We need the piece that joins a free-rolling front wheel to its axle on a small teaching car. Measure from the outer face of the outer wheel bearing, going outboard.

- Bearing: inner ring 5 mm bore and 7 mm outside, outer ring 10 mm. Clamp the inner ring only.
- Axle: 4.98 mm diameter, ending at 11.5 mm. It has a groove 3.2 mm wide with a 3.6 mm floor diameter, centred at 6 mm, for a positive lock.
- Wheel: hexagon socket 12.15 mm across flats and 5 mm deep, its floor at 18 mm. An M4 screw reaches 5.3 mm inward from that floor.

In a hard corner the tyre, 65 mm across and centred at 18 mm, takes 15 N down and 15 N sideways. The wheel must not pull off. Indoor use; 4,000 a year.

The wheel wants a 12 mm hexagon, so I turn the piece from 12 mm hexagon brass bar and the drive flats come with the stock. They stay on the last 6 mm. The socket is 5 mm deep, so the wheel seats on the end face and not on a shoulder. Behind the flats the body is turned to 11.8 mm.

At that diameter the body would rub the bearing's outer ring. A collar 6.5 mm across and 0.4 mm high therefore touches the inner ring alone.

The 5 mm bore is 12.2 mm deep, which leaves 0.7 mm beyond the axle's end. About 5.5 mm of M4 thread follows, enough for the wheel screw's full reach.

An M3 cross hole at 6 mm runs right through. Screws from both sides stand in the axle's groove and hold the wheel by shape, not just friction. Each has 3.4 mm of brass to grip, more than its own diameter.

The model, in CadQuery:

```python
"""Front coupling. Its collar bears on the outer bearing's inner ring only."""

from math import sqrt
import cadquery as cq

M3 = 3
M4 = 4
DRILL_POINT = 0.3
EDGE = 0.3
FLOAT = 0.1
HEX_AF, HEX_L, COUPLING_D, COUPLING_L = 12, 6, 11.8, 18
SET_SCREW_Z = 6
COUPLING_BORE_L = 12.2
BEARING_BORE = 5
COLLAR_D = 6.5
COLLAR_T = 0.4


def lathe_section(*points):
    """A closed (radius, z) outline, to be revolved about z."""
    return cq.Workplane("XZ").polyline(points).close()


bore = BEARING_BORE
collar = COLLAR_T

corner, hex_z = HEX_AF / sqrt(3) + FLOAT, COUPLING_L - HEX_L
nose = [(COLLAR_D / 2, 0), (COLLAR_D / 2, collar)] if collar else []
turned = lathe_section(
    (bore / 2 + EDGE, 0),
    *nose,
    (COUPLING_D / 2 - EDGE, collar),
    (COUPLING_D / 2, collar + EDGE),
    (COUPLING_D / 2, hex_z),
    (corner, hex_z),
    (corner, COUPLING_L - (corner - COUPLING_D / 2) / 2),
    (COUPLING_D / 2, COUPLING_L),
    (M4 / 2, COUPLING_L),
    (M4 / 2, COUPLING_BORE_L + DRILL_POINT * (bore - M4)),
    (bore / 2, COUPLING_BORE_L),
    (bore / 2, EDGE),
).revolve(360, (0, 0, 0), (0, 1, 0))

set_screw = (
    cq.Workplane("XZ", origin=(0, 0, SET_SCREW_Z))
    .circle(M3 / 2)
    .extrude(HEX_AF / 2, both=True)
)

hub = (
    cq.Workplane("XY")
    .polygon(6, 2 * HEX_AF / sqrt(3))
    .extrude(COUPLING_L)
    .intersect(turned)
    .cut(set_screw)
)

result = hub
```
